In a leg exoskeleton's joint drive, a ball screw moves this part up and down, and the part pushes two links that turn the joint. We need 100 a year.

Datum: the screw's axis, and the height of the link pin. The joint lies on the minus side.

- Ball nut: M18 × 1 nose, 10 mm long, its shoulder 20 mm above the pin. Above the shoulder the nut's body is 22 mm across and 24 mm high. The 12 mm screw passes right through.
- Link pin: 8 mm, at -12 mm, square to the screw. The links run 11.1 mm either side of the middle.
- Guide rods: 10 mm, hardened, at -23.5 and +16.5 mm, parallel to the screw.
- Load: 2.8 kN along the screw and up to 3.3 kN sideways at the pin, toward or away from the joint. The nut must not take the side load or any tilting.
- A sensor wiper with an M3 thread goes on either flank, at +10 mm and 2 mm below the pin.
- Room: -35 to +25 mm across, from 10.8 mm below the pin to 44.8 mm above.

The side load has to reach the rods without passing through the nut. I mill the carrier from 7075-T6, with the nut's thread and both rod bores in one clamping so that they stay parallel.

The rod bores are 12 mm, for lined bushes with a 1 mm wall. The lowest bushes sit level with the pin, so they take the side force directly: 3.3 kN over two bushes of 10 × 12 mm is 14 MPa.

The pin is 12 mm off the screw, which makes a tilting couple of 2.8 kN × 12 mm = 34 Nm. A horn on the joint side rises to 44 mm and sets two bushes 40 mm apart, so each takes about 850 N. In the 28 mm high body alone they would be 16 mm apart and take 2.1 kN.

The body is 22 mm thick and fits between the links with 0.1 mm each side. The pin bore keeps 1.5 mm of wall to the screw's bore and to the rod's. Both flanks are tapped for the wiper, so one part serves either leg.

The model, in CadQuery:

```python
"""Nut carrier."""

import cadquery as cq

PITCH = {3: 0.5, 4: 0.7, 5: 0.8, 6: 1, 8: 1.25, 12: 1, 16: 1, 18: 1, 30: 1}  # fine from M12
LEAD_IN = 0.5
PIN_D = 8
SCREW_D = 12
NUT_NOSE = (18, 10)
PIN_OFFSET = 12
RODS = (-23.5, 16.5)
ROD_D = 10
BLOCK_X = (-31, 24)
CARRIER_Y = (-8, 20)
CARRIER_HALF = 11
CARRIER_HORN = (-14, 8, 44)  # side, half width, top: its bush takes the links' tilting moment off the nut
WIPER = (10, -2)


def on(body, plane, origin):
    """The body with a hole position at the origin of a plane."""
    return body.copyWorkplane(cq.Workplane(plane, origin=origin)).pushPoints([(0, 0)])


def drilled(place, d, depth):
    """A hole with a lead-in chamfer."""
    return place.cskHole(d, d + 2 * LEAD_IN, 90, depth)


def tapped(place, thread, depth):
    """Blind threads, with the tap drill three pitches deeper."""
    core, floor = round(thread - PITCH[thread], 1), depth + 3 * PITCH[thread]
    return place.cboreHole(core, thread, depth, floor)


(low, high), (flank, half, top) = CARRIER_Y, CARRIER_HORN

horn = (
    cq.Workplane("XY", origin=(BLOCK_X[0], 0, high))
    .box(flank - BLOCK_X[0], 2 * half, top - high, centered=(False, True, False))
    .edges("|Z")
    .fillet(7.5)
)
carrier = (
    cq.Workplane("XY", origin=(BLOCK_X[0], 0, low))
    .box(BLOCK_X[1] - BLOCK_X[0], 2 * CARRIER_HALF, high - low, centered=(False, True, False))
    .edges("|Z")
    .fillet(10)
    .union(horn)
)

carrier = tapped(on(carrier, "XY", (0, 0, high)), NUT_NOSE[0], NUT_NOSE[1] + 2)
carrier = on(carrier, "XY", (0, 0, high)).hole(SCREW_D + 1, high - low)
for x, z in zip(RODS, (top, high)):
    carrier = drilled(on(carrier, "XY", (x, 0, z)), ROD_D + 2, z - low)
    carrier = drilled(on(carrier, "YX", (x, 0, low)), ROD_D + 2, 2)
carrier = drilled(on(carrier, "ZX", (-PIN_OFFSET, CARRIER_HALF, 0)), PIN_D, 2 * CARRIER_HALF)
for plane, side in (("ZX", 1), ("XZ", -1)):
    carrier = tapped(on(carrier, plane, (WIPER[0], side * CARRIER_HALF, WIPER[1])), 3, 5)

result = carrier
```
